Metering propane into an atmospheric burner is this part's only job. It screws into the neck of a gas valve, which has an M8 x 1 thread 12 mm deep and a flat end face of 17 mm diameter; the gas arrives through a 5 mm bore. The burner's 18 mm mouth slips over the neck, and its air holes start 6 mm beyond the neck's face, where the gas should emerge. Supply pressure is 25 mbar and each burner should give about 3.2 kW. A fitter changes the part with a spanner. Valve and jet stay below 150 °C. Three go in each oven, 900 a year.

The orifice follows from the heat: propane at 25 mbar leaves at about 52 m/s, so 1.0 mm passes 6.5e-5 kg/s with a discharge factor of 0.85, which is 3.2 kW at 50 MJ/kg. Brass drills cleanly at that size.

It is turned from 11 mm hexagon bar, so the spanner flats come with the stock. Across corners that is 12.7 mm, well inside the 18 mm mouth. The head is 6 mm high, which puts the orifice level with the start of the air holes.

A 4 mm bore runs up the 10 mm shank and leaves only about 2 mm for the fine drill. Its area is 16 times the orifice's, so it takes almost no pressure. A 2 mm wide relief of 6.4 mm diameter under the head lets the thread run out, so the head seats flat on the neck.

The model, in OpenSCAD:

```openscad
// Jet.

$fn = 96;

JET_D = 1;
JET_BORE = 4;
JET_WALL = 2;
JET_HEX = 11;
JET_HEAD = 6;
JET_SHANK = 10;
JET_THREAD = 8;
JET_RELIEF = [6.4, 2];

eps = 0.01;

// A solid of revolution about z from its (radius, z) outline.
module turned(outline) {
    rotate_extrude() polygon(outline);
}

groove = JET_RELIEF[0];
width = JET_RELIEF[1];
r = JET_THREAD / 2;
point = JET_BORE / 2 / tan(59);

module shank() {
    turned([
        [0, -JET_SHANK],
        [r - 0.7, -JET_SHANK],
        [r, 0.7 - JET_SHANK],
        [r, -width],
        [groove / 2, -width],
        [groove / 2, eps],
        [0, eps]
    ]);
}

module bore() {
    turned([
        [0, -JET_SHANK - eps],
        [JET_BORE / 2, -JET_SHANK - eps],
        [JET_BORE / 2, JET_HEAD - JET_WALL - point],
        [0, JET_HEAD - JET_WALL]
    ]);
}

difference() {
    union() {
        cylinder(h = JET_HEAD, d = JET_HEX / cos(30), $fn = 6);
        shank();
    }
    bore();
    cylinder(h = JET_HEAD + eps, d = JET_D);
}
```
